It encloses the motor and controls of a handling unit to IP54. Datum: motor axis, y up, z = 0 at the front end. 300 a year; the shop mills, and has little money for tooling.

1. Contents: a gear motor of 32 mm diameter, to z = 124. Two boards, 1.6 mm thick and 151.4 mm long, slide in from the rear: 37.6 mm wide from y = 23, and 33 mm wide from y = 31.
2. Ends: front flange and rear cap are 46 mm wide, from y = −23 to 43, narrowing above y = 20 to 35 mm at y = 41. Each has M3 screws at (±17.5, −17.5) and (±14.3, 37), and a flat gasket.
3. On top: a display, visible over 17.5 x 34 mm at z = 33.2, under a 2.5 mm pane; four 10 mm square keys at x = ±7, z = 70.2 and 84.2; three 3 mm lamps at z = 125.7, 131.2 and 136.7.

Everything inside runs lengthwise, so one constant section can hold it all. That suits an extrusion: 300 pieces need under 50 m of profile a year, and hollowing each from solid would cost far more than the die.

The walls are 2.5 mm thick. Ribs form two pairs of slots, 2.0 mm high for the 1.6 mm boards, so the boards need no screws. The corners are thickened for the end screws. Their M3 threads are blind, 9 mm deep, so that no screw opens a path past the gasket.

The profile is cut to 152 mm, 0.6 mm longer than the boards. The crowned roof is 3.5 mm thick in the middle. This leaves depth to mill a pocket for the pane, with a 1 mm ledge under it, and recesses for the keys with 7 mm holes. Aluminium 6063 extrudes cleanly; the piece is tumbled and anodised.

CAD program (CadQuery, mm):

```python
"""Motor housing.

Origin on the motor axis, Y up, but z = 0 is the front face of the front flange: the housing begins at z = 16.8,
so every z here is 16.8 more than in the brief.
"""

import cadquery as cq

PITCH = {1.6: 0.35, 2: 0.4, 3: 0.5, 4: 0.7, 5: 0.8, 6: 1}
RUN_OUT = 3  # pitches of core hole under a blind thread
UNIT_W, UNIT_BOTTOM, UNIT_CREASE, UNIT_TOP_W, UNIT_SHOULDER, UNIT_TOP = 46, -23, 20, 35, 41, 43
UNIT_EDGE_R = 2
WALL, ROOF_Y = 2.5, 39.5
PORT_AT, PORT_BOSS_R, PORT_THREAD = [(17.5, -17.5), (14.3, 37)], 3.5, 9  # blind, so that no screw passes the gasket by
PORTS = [(side * x, y) for x, y in PORT_AT for side in (1, -1)]
MOTOR_FLANGE_T = 16
GASKET_GAP = 0.8
HOUSING_Z, HOUSING_L = MOTOR_FLANGE_T + GASKET_GAP, 152
DISPLAY_Z = 50
WINDOW_SIZE = (23.5, 40)
SIGHT_SIZE = (17.5, 34)
WINDOW_Y = 40.5
KEYS_AT = [(x, z) for z in (87, 101) for x in (-7, 7)]
BUTTON_Y = 41
BUTTON_HOLE_D = 7
BUTTON_RECESS_W, POCKET_R = 10.6, 1.6
LAMPS_Z = (142.5, 148, 153.5)
LAMP_D = 3
BOARD_T = 1.6
BOARD_PLAY = 0.4
BOARD_GRIP = 1.8
RIB_T = 1.5
DRIVE_BOARD_Y, DRIVE_BOARD_W = 23, 37.6
PANEL_BOARD_Y, PANEL_BOARD_W = 31, 33


def holes(plane, points, *steps):
    """The tool for a stepped hole at each point: steps are (diameter, depth)."""
    tool = plane
    for d, end in steps:
        tool = tool.union(plane.pushPoints(points).circle(d / 2).extrude(end)) if tool is not plane else (
            plane.pushPoints(points).circle(d / 2).extrude(end)
        )
    return tool


def tapped(d, depth):
    """The steps of a blind tapped hole: its thread, and the core hole under it."""
    return (d, depth), (d - PITCH[d], depth + RUN_OUT * PITCH[d])


def front():
    return cq.Workplane("XY", origin=(0, 0, HOUSING_Z))


def at_level(y):
    """A workplane at that height over the motor axis: X across the housing, Y along its length, facing down."""
    return cq.Workplane("XZ", origin=(0, y, 0))


def unit_body():
    right = [(UNIT_TOP_W / 2, UNIT_SHOULDER), (UNIT_W / 2, UNIT_CREASE), (UNIT_W / 2, UNIT_BOTTOM)]
    return (
        front()
        .polyline([*right, *[(-x, y) for x, y in reversed(right)]])
        .threePointArc((0, UNIT_TOP), right[0])
        .close()
        .extrude(HOUSING_L)
        .edges("|Z")
        .fillet(UNIT_EDGE_R)
    )


def unit_room(wall, roof, boss_r):
    """The room inside the outline, clear of the four screws."""
    flank = (UNIT_W - UNIT_TOP_W) / 2 / (UNIT_SHOULDER - UNIT_CREASE)
    half = UNIT_W / 2 - wall
    right = [(half, UNIT_BOTTOM + wall), (half, UNIT_CREASE), (half - flank * (roof - UNIT_CREASE), roof)]
    bosses = (
        front()
        .pushPoints([(x + 2 * (1 if x > 0 else -1), y + 2 * (1 if y > 0 else -1)) for x, y in PORTS])
        .rect(2 * boss_r + 4, 2 * boss_r + 4)
        .extrude(HOUSING_L)
        .edges("|Z")
        .fillet(boss_r)
    )
    return (
        front()
        .polyline([*right, *[(-x, y) for x, y in reversed(right)]])
        .close()
        .extrude(HOUSING_L)
        .cut(bosses)
    )


room = unit_room(WALL, ROOF_Y, PORT_BOSS_R)
# Ribs and slots for the two boards
for y, width in ((DRIVE_BOARD_Y, DRIVE_BOARD_W), (PANEL_BOARD_Y, PANEL_BOARD_W)):
    middle = y + BOARD_T / 2
    rib_x = width / 2 + BOARD_GRIP
    ribs = (
        front()
        .pushPoints([(-rib_x, middle), (rib_x, middle)])
        .rect(4 * BOARD_GRIP, BOARD_T + BOARD_PLAY + 2 * RIB_T)
        .extrude(HOUSING_L)
        .edges("|Z")
        .fillet(0.5)
    )
    slot = front().center(0, middle).rect(width + 1.5 * BOARD_PLAY, BOARD_T + BOARD_PLAY).extrude(HOUSING_L)
    room = room.cut(ribs).union(slot)

housing = unit_body().cut(room)

ports = holes(front(), PORTS, *tapped(3, PORT_THREAD))
housing = housing.cut(ports).cut(ports.mirror("XY", (0, 0, HOUSING_Z + HOUSING_L / 2)))

for size, floor in ((WINDOW_SIZE, WINDOW_Y), (SIGHT_SIZE, ROOF_Y)):
    housing = housing.cut(
        at_level(floor)
        .center(0, DISPLAY_Z)
        .rect(*size)
        .extrude(floor - UNIT_TOP)
        .edges("|Y")
        .fillet(POCKET_R)
    )

housing = housing.cut(
    at_level(BUTTON_Y)
    .pushPoints(KEYS_AT)
    .rect(BUTTON_RECESS_W, BUTTON_RECESS_W)
    .extrude(BUTTON_Y - UNIT_TOP)
    .edges("|Y")
    .fillet(POCKET_R)
)
housing = housing.cut(holes(at_level(BUTTON_Y), KEYS_AT, (BUTTON_HOLE_D, BUTTON_Y - ROOF_Y)))
housing = housing.cut(holes(at_level(UNIT_TOP), [(0, z) for z in LAMPS_Z], (LAMP_D, UNIT_TOP - ROOF_Y)))

result = housing
```
